- A forklift must lift a robot base, robot included, without the load tipping off its forks. This piece receives one fork; each base has two, 240 a year in all.
- Mass lifted: about 500 kg, with much of it high up. Allow 5 kN per fork for jolts.
- Forks: up to 150 mm wide and 50 mm thick, at 380 mm centres.
- It joins two parallel sills, each 80 mm wide, 440 mm between centrelines, with undersides 130 mm above the floor. Nothing may stick out beyond their outer faces.
- Keep at least 20 mm clear of the floor.
- Hands come near the ends.

An open channel would carry the weight, but a top-heavy base could tip off it. A closed tube traps the fork above and below.

I take 200 x 100 x 5 mm hollow section in S235. Its 190 x 90 mm opening leaves 20 mm each side of the widest fork and 40 mm in height, enough for a driver to enter without striking the wall. Under the sills it ends 30 mm above the floor.

The length is 520 mm, flush with the sills' outer faces. The fork presses on the upper wall directly below both sills, so the load passes into them with little bending in the tube.

Two square saw cuts make the piece. The ends stay open, so it needs no welding vent, and they are brushed because hands meet them.

CAD program (CadQuery, mm):

```python
"""Fork tube. It runs along x, and the origin is in its middle, 80 mm above the floor."""

import cadquery as cq

BASE_LONG = 1460
BASE_WIDE = 540
LEG = (100, 100, 5)
TIE = (80, 80, 4)
FORK = (200, 100, 5)

LEGS_APART = (BASE_LONG - LEG[0], BASE_WIDE - LEG[1])

w, h, wall = FORK
length = LEGS_APART[1] + TIE[0]

bore = cq.Workplane("XY").box(length, w - 2 * wall, h - 2 * wall).edges("|X").fillet(wall)
tube = cq.Workplane("XY").box(length, w, h).edges("|X").fillet(2 * wall).cut(bore)

result = tube
```
